- Pivot block on the undriven side of a camera cage that tilts. 50 a year.
- Datum: the plane through the axes of two upright posts, with the pivot midway between them.
- Posts: 15 mm in diameter, 26 mm apart. A cap clamps them from the inner side, with M3 screws 25 mm either side of the pivot that reach 9 mm past the plane.
- Pivot: an M6 screw that comes through a ball bearing from outside. Its tip ends 2 mm short of the plane.
- A spacer sleeve, 14 mm across, stands between this block and the bearing, whose near face is 31 mm from the plane. The block may fill up to 15 mm of that.
- The bearing carries half the cage: 66 N in a hard landing, in any direction as the cage turns.

The M6 screw has to pass between two posts whose surfaces are only 11 mm apart. That leaves 2.5 mm of metal on each side of it, so I want a solid block with the thread cut in it. It is milled from 6061-T6 plate, with cross holes drilled in a jig.

The block is 13 mm thick. The screw then has 11 mm of thread, nearly twice its diameter, and 5.5 mm of metal stands behind the posts as a flat face for the sleeve. The screw pulls bearing, sleeve and block into one stiff stub. At its root, 66 N acting 21 mm out is only 1.4 N m.

A width of 58 mm leaves 4 mm outside the centres of the cap's screws. A height of 16 mm is enough to hold the posts. The post seats are cut at 15 mm and the face stops 0.3 mm short of the plane, so that cap and block close on the posts.

The model, in CadQuery:

```python
"""Idle hub."""

import cadquery as cq

SIDES = (1, -1)
SPLIT = 0.3  # each half of a tube clamp stops this far short of the tube's middle
THIN_D = 15
STOP_T = 2
TILT_X = 125
POST_X = 110
POST_PITCH = 26
HUB_T = TILT_X - STOP_T - POST_X
HUB_W = 58
HUB_CAP_H = 16
HUB_BOLT_Y = 25

SEATS = [s * POST_PITCH / 2 for s in SIDES]

width = HUB_W
depth = HUB_T
height = HUB_CAP_H
corner = 1.5
seats = SEATS
seat_d = THIN_D

half = (
    cq.Workplane("XY", origin=(0, SPLIT, 0))
    .box(width, depth - SPLIT, height, centered=(True, False, False))
    .edges("|Z and >Y")
    .fillet(corner)
    .copyWorkplane(cq.Workplane("XY"))
    .pushPoints([(x, 0) for x in seats])
    .circle(seat_d / 2)
    .extrude(height, combine="cut")
    .copyWorkplane(cq.Workplane("XZ", origin=(0, 0, height / 2)))
    .pushPoints([(s * HUB_BOLT_Y, 0) for s in SIDES])
    .hole(3)
    .copyWorkplane(cq.Workplane("XZ", origin=(0, 0, height / 2)))
    .hole(6)
)

result = half
```
